- One of two gripper fingers on an underwater vehicle. It moves sideways without turning, and holds cords and 20 mm pipe.
- Datum: gripper plate's front face, on the jaws' centre plane, level with the crank axes. x is to port, y up the plate, z out of it.
- Two links carry the finger on M3 screws along z, at (−18.2, −23.6) and (−9.7, −43.6) when shut. The finger lies at z = 7 or more.
- Opening moves it 18 mm toward −x and 15 mm toward +y.
- Keep clear of a cover at z 6.9 to 9.9, edged by the line from (−9, −24.5) to (−20, −3).
- When open, it also reaches under the gripper's mount, at x −41 to −28. The mount's underside rises from z = 15 at y = 1.5 to z = 19 at y = −8, and stays above z = 18 beyond.
- The gripping end must point level ahead, along (0, −0.5, 0.87).
- It carries a rubber pad 38 × 7.4 × 6 mm with a V 15 mm wide, which must touch first.
- Loads: 21 N of grip at y = −107; 3 N hanging from the end.
- Pool water; one a year.

The finger bends in two planes and has to clear a cover, which makes it awkward to mill and easy to print in nylon powder. PA12 also stands pool water.

A flat 9 mm thick holds both pivots, with pockets for M3 lock nuts over a 4 mm floor. Below it runs a shank 7 mm wide and up to 14 mm deep. 

At the heel the part turns into a toe 58 mm long and 8 mm thick, which points level ahead, so a rope loop can hang on it. The pad lies on the toe against a 1.5 mm outer wall. That wall rises 3 mm above the pad at the tip and keeps a loop from sliding off.

The nylon stays 2 mm from the centre plane, so rubber meets rubber first. The toe is notched behind the pad's V, so a pipe seats on rubber too. There it is only 4.4 mm wide, and a cord's 21 N × 17 mm on 26 mm³ gives 14 MPa, well within PA12.

CAD program (CadQuery, mm):

```python
"""Starboard finger."""

import math
import cadquery as cq


def sin(degrees):
    return math.sin(math.radians(degrees))


def cos(degrees):
    return math.cos(math.radians(degrees))


M3_CLEAR = 3.4
GRIP_TILT = 30
MODULE_M = 2
TEETH = 14
CRANK_X, IDLER_AT = MODULE_M * TEETH / 2, cq.Vector(5.5, -20)
LINK = 24
LINK_THICK = 6
SHUT_ANGLE = 10
SWING = cq.Vector(sin(SHUT_ANGLE), -cos(SHUT_ANGLE)) * LINK
KNUCKLES = (cq.Vector(CRANK_X, 0) + SWING, IDLER_AT + SWING)
BUSH_FLANGE_THICK = 0.5
FINGER_Z = 2 * BUSH_FLANGE_THICK + LINK_THICK
FINGER_FLAT = 9
FINGER_FLOOR = 4
FINGER_EYE = 11
FINGER_WIDTH = 7
FINGER_DEPTH = 14
FINGER_GAP = 2
HEEL, TOE_LENGTH, TOE_THICK, TOE_LIP, PAD_LENGTH, PAD_WIDTH, PAD_THICK = 93, 58, 8, 3, 38, 7.4, 6
PAD_GAP, VEE_AT, VEE_WIDTH, VEE_DEPTH, VEE_RELIEF = 0.1, 11, 15, 3.5, 1  # the pads meet before the nylon does, and their V seats a pipe

VEE = [(VEE_AT - VEE_WIDTH / 2, 0), (VEE_AT + VEE_WIDTH / 2, 0), (VEE_AT, VEE_DEPTH)]


def toe_frame():
    """At the heel's underside: x runs forward along the toe, which is level, y up, z across the finger."""
    return cq.Plane(origin=(0, -HEEL, FINGER_Z), xDir=(0, -sin(GRIP_TILT), cos(GRIP_TILT)), normal=(-1, 0, 0))


def toe(along, up):
    p = toe_frame().toWorldCoords((along, up))
    return p.y, p.z


front, neck = FINGER_Z + FINGER_DEPTH, KNUCKLES[1].y - 6
instep = (FINGER_DEPTH - (TOE_THICK + PAD_THICK) * sin(GRIP_TILT)) / cos(GRIP_TILT)
top, sole = TOE_THICK + PAD_THICK, toe_frame()
middle = FINGER_GAP + FINGER_WIDTH / 2

side = [
    (neck + 6, FINGER_Z), toe(0, 0), toe(TOE_LENGTH - 6, 0), toe(TOE_LENGTH, 4),
    toe(TOE_LENGTH, top + TOE_LIP), toe(TOE_LENGTH - 6, top + TOE_LIP),
    toe(TOE_LENGTH - 9, top), toe(instep, top), (neck - 12, front),
    (neck, FINGER_Z + FINGER_FLAT), (neck + 6, FINGER_Z + FINGER_FLAT),
]
finger = (
    cq.Workplane("YZ", origin=(FINGER_GAP, 0, 0))
    .polyline(side).close()
    .extrude(FINGER_WIDTH)
    .edges(cq.selectors.NearestToPointSelector((middle, *toe(0, 0))))
    .fillet(5)
    .edges(cq.selectors.NearestToPointSelector((middle, *toe(TOE_LENGTH, top + TOE_LIP))))
    .fillet(2.5)
)

seat = (
    cq.Workplane(cq.Plane(sole.toWorldCoords((TOE_LENGTH - PAD_LENGTH, TOE_THICK)), sole.xDir, sole.yDir))
    .rect(TOE_LENGTH, PAD_GAP + PAD_WIDTH, centered=False)
    .extrude(top)
)
vee = (
    cq.Workplane(cq.Plane(sole.toWorldCoords((TOE_LENGTH - PAD_LENGTH, 0)), sole.xDir, sole.yDir))
    .center(0, PAD_GAP + VEE_RELIEF)
    .polyline(VEE).close()
    .extrude(TOE_THICK)
)
finger = finger.cut(seat).cut(vee)

span = KNUCKLES[0] - KNUCKLES[1]
centre = (KNUCKLES[0] + KNUCKLES[1]) * 0.5
eyes = (
    cq.Workplane("XY", origin=(centre.x, centre.y, FINGER_Z))
    .slot2D(span.Length + FINGER_EYE, FINGER_EYE, math.degrees(math.atan2(span.y, span.x)))
    .extrude(FINGER_FLAT)
)
web = (
    cq.Workplane("XY", origin=(0, 0, FINGER_Z))
    .polyline([
        (KNUCKLES[1].x + 5, KNUCKLES[1].y), (KNUCKLES[1].x - 2, KNUCKLES[1].y + 5),
        (FINGER_GAP, neck + 6), (FINGER_GAP, neck - 10), (FINGER_GAP + FINGER_WIDTH, neck - 10),
    ]).close()
    .extrude(FINGER_FLAT)
)
finger = finger.union(eyes.union(web))

knuckles = [(at.x, at.y) for at in KNUCKLES]
bores = cq.Workplane("XY").pushPoints(knuckles).circle((M3_CLEAR - 0.2) / 2).extrude(front)
pockets = (
    cq.Workplane("XY", origin=(0, 0, FINGER_Z + FINGER_FLOOR))
    .pushPoints(knuckles)
    .polygon(6, 5.7 / cos(30))
    .extrude(front - FINGER_Z - FINGER_FLOOR)
)
finger = finger.cut(bores).cut(pockets)

result = finger.mirror("YZ")
```
